The open front of a busway breaker plug, a box of 485 x 309 mm, needs a hinged door to IP20 that adds little to a unit lifted overhead and survives a 150 N pull. Taking the box's centre and the front faces of its two screw tabs as datum, the tabs are 30 mm toward the handle end and 144 mm above and below; the hinge axis is 246.5 mm toward the other end and 22.5 mm behind, with 7 mm knuckles. At the handle end, 236 mm out, a 3 mm thick latch passes through the door, from 12 mm below centre to 12.3 mm above when lifted, and its lip grips 1.9 mm in front of the tabs, down to 15.5 mm below centre; beside it the door must push back an interlock plate 25 to 41 mm below centre, and 2,000 doors a year are needed.

This is a shallow tray of 1.5 mm DC01, laser-cut, bent on four sides and powder coated. At 490 x 314 mm it has 1 mm of air all round the box. It weighs (490 x 314 + 1,608 x 18.5) x 1.5 x 7.85 / 1,000,000 = 2.2 kg. The sheet also fits under the latch's lip with 0.4 mm to spare.

The rims stiffen the large flat face, lap over the box's walls and give the hinges a side to be welded to. They are 20 mm deep, which ends 0.5 mm short of the knuckles; deeper rims would run into them. At the corners they close to 0.3 mm without welding, apart from a relief at the bends.

The latch's slot is 6 x 25 mm, centred on the height. It lets the lifted latch through and leaves solid sheet below for the lip and the interlock plate.

Two 5.5 mm holes lie over the tabs and hold pressed-in ferrules, which keep the cover screws captive. These holes are reamed, because the ferrules' knurls need a close fit.

The part in OpenSCAD (millimetres):

```openscad
// Cover. The origin is at the centre of its front face, 1.5 mm in front of the screw tabs;
// x runs toward the handle end, y up and z out to the front.

$fn = 96;

THIN = 1.5;
BEND_R = 1.5;
FERRULE_D = 5.5;
COVER_L = 490;
COVER_H = 314;
COVER_SCREWS = [for (s = [1, -1]) [30, s * 144]];
LATCH_SLOT_X = 237;
LATCH_SLOT = [6, 25];
COVER_RIM = 20;

corner = BEND_R + THIN;
eps = 0.01;

// An upright outline with its two top corners rounded.
module arch(width, bottom, top, radius) {
    hull() {
        for (s = [-1, 1])
            translate([s * (width / 2 - radius), top - radius])
                circle(r = radius);
        translate([-width / 2, bottom])
            square([width, 1]);
    }
}

// The section of a strip that is bent down at both ends.
module bent(span) {
    difference() {
        arch(span, -COVER_RIM, 0, corner);
        arch(span - 2 * THIN, -COVER_RIM - eps, -THIN, BEND_R);
    }
}

difference() {
    union() {
        rotate([90, 0, 0])
            linear_extrude(height = COVER_H - 2 * corner, center = true)
                bent(COVER_L);
        rotate([90, 0, 90])
            linear_extrude(height = COVER_L - 2 * corner, center = true)
                bent(COVER_H);

        // the rims close each corner but for a relief
        translate([0, 0, -COVER_RIM])
            linear_extrude(height = COVER_RIM - corner - 1) {
                for (s = [-1, 1]) {
                    translate([0, s * (COVER_H - THIN) / 2])
                        square([COVER_L - THIN, THIN], center = true);
                    translate([s * (COVER_L - THIN) / 2, 0])
                        square([THIN, COVER_H - 2 * THIN - 0.6], center = true);
                }
            }
    }

    translate([LATCH_SLOT_X, 0, -THIN / 2])
        cube([LATCH_SLOT[0], LATCH_SLOT[1], THIN + 2 * eps], center = true);

    for (p = COVER_SCREWS)
        translate([p[0], p[1], -THIN - eps])
            cylinder(d = FERRULE_D, h = THIN + 2 * eps);
}
```
